A robot's waist is built on the bench and then lowered into a well in the hull; this part is what it stands on, 50 a year. Positions are from the robot's mid-plane and the lower waist axis above. Two uprights stand on it, each with a foot 188 mm long: one 20 mm thick, centred 53 mm right, the other 15 mm thick, centred 67.5 mm left. Both have M8 threads 30 and 80 mm ahead of and behind the axis. The hull floor has M8 threads 105 mm ahead and behind, at 74 and 32 mm right and 46 and 88 mm left, and two 8 mm dowels that stand out 9 mm, 7 mm left and 105 mm ahead and behind. The floor is relieved under the uprights' screws. The waist drive can twist it with 820 N m, and water collects in the well.

The uprights carry one drive between them and must stand square, so the base is a 6061-T6 plate faced on both sides, 10 mm thick. At 184 x 232 mm it reaches 11 mm past the outer screws.

Eight M8 screws come up from below into the uprights before the waist goes in. Eight more go down into the floor, in two rows at the ends where a tool reaches them from above. The rows are 210 mm apart, so 820 N m lifts one row with 3.9 kN, about 1 kN a screw.

One dowel hole is round. The other is a slot along the line between the dowels, so that a small error in their spacing can't jam the waist on its way down. A window of 78 x 180 mm between the uprights saves weight and lets water through.

The model, in CadQuery:

```python
"""Waist base. Pedestal and cradle are screwed to it on the bench; it goes into the well over two dowels, of which one has a slot.

x = 0 is the robot's mid-plane; x runs to its left and y to its rear. The lower waist axis lies above y = KNEE_Y, and the plate's underside is at z = BASE_Z."""

import math
import cadquery as cq

LEG_LENGTH, LEG_LEAN = 210, 14  # the lower pitch axis lies under the deck
HIP_Y = -140
KNEE_Y = HIP_Y - LEG_LENGTH * math.sin(math.radians(LEG_LEAN))
DOWEL_PLAY = 0.1
CLEAR = {2.5: 2.9, 3: 3.4, 4: 4.5, 5: 5.5, 6: 6.6, 8: 9, 10: 11}
SIDES = (1, -1)


def oblong(u0, u1, v0, v1, r):
    """A plate-thick block with rounded corners, standing on BASE_Z."""
    return (
        cq.Workplane("XY", origin=((u0 + u1) / 2, (v0 + v1) / 2, BASE_Z))
        .rect(u1 - u0, v1 - v0)
        .extrude(BASE_T)
        .edges("|Z")
        .fillet(r)
    )


HULL_FLOOR = 85
BELLY_SHEET = 4
FLOOR_Z = HULL_FLOOR + BELLY_SHEET
PEDESTAL_X = -63
PEDESTAL_T = 20
CRADLE_X = 60
CRADLE_T = 15
FLOOR_T = 12
BASE_T = 10
BASE_Z, BASE_HALF, BASE_WINDOW = FLOOR_Z + FLOOR_T, 116, (-32, 46)
FOOT_SCREWS = [(x, KNEE_Y + dy) for x in (PEDESTAL_X + PEDESTAL_T / 2, CRADLE_X + CRADLE_T / 2) for dy in (-80, -30, 30, 80)]
BASE_SCREWS = [(x, KNEE_Y + s * (BASE_HALF - 11)) for s in SIDES for x in (-74, -32, 46, 88)]
BASE_DOWELS = [(7, KNEE_Y + s * (BASE_HALF - 11)) for s in SIDES]

plate = oblong(BASE_SCREWS[0][0] - 11, BASE_SCREWS[-1][0] + 11, KNEE_Y - BASE_HALF, KNEE_Y + BASE_HALF, 10)
window = oblong(*BASE_WINDOW, KNEE_Y - 90, KNEE_Y + 90, 15)

result = (
    plate.cut(window)
    .faces(">Z")
    .workplane(origin=(0, 0, 0))
    .pushPoints(FOOT_SCREWS + BASE_SCREWS)
    .hole(CLEAR[8])
    .pushPoints([BASE_DOWELS[1]])
    .hole(8 + DOWEL_PLAY)
    .pushPoints([BASE_DOWELS[0]])
    .slot2D(3 + 8 + DOWEL_PLAY, 8 + DOWEL_PLAY, 90)
    .cutBlind(-BASE_T)
)
```
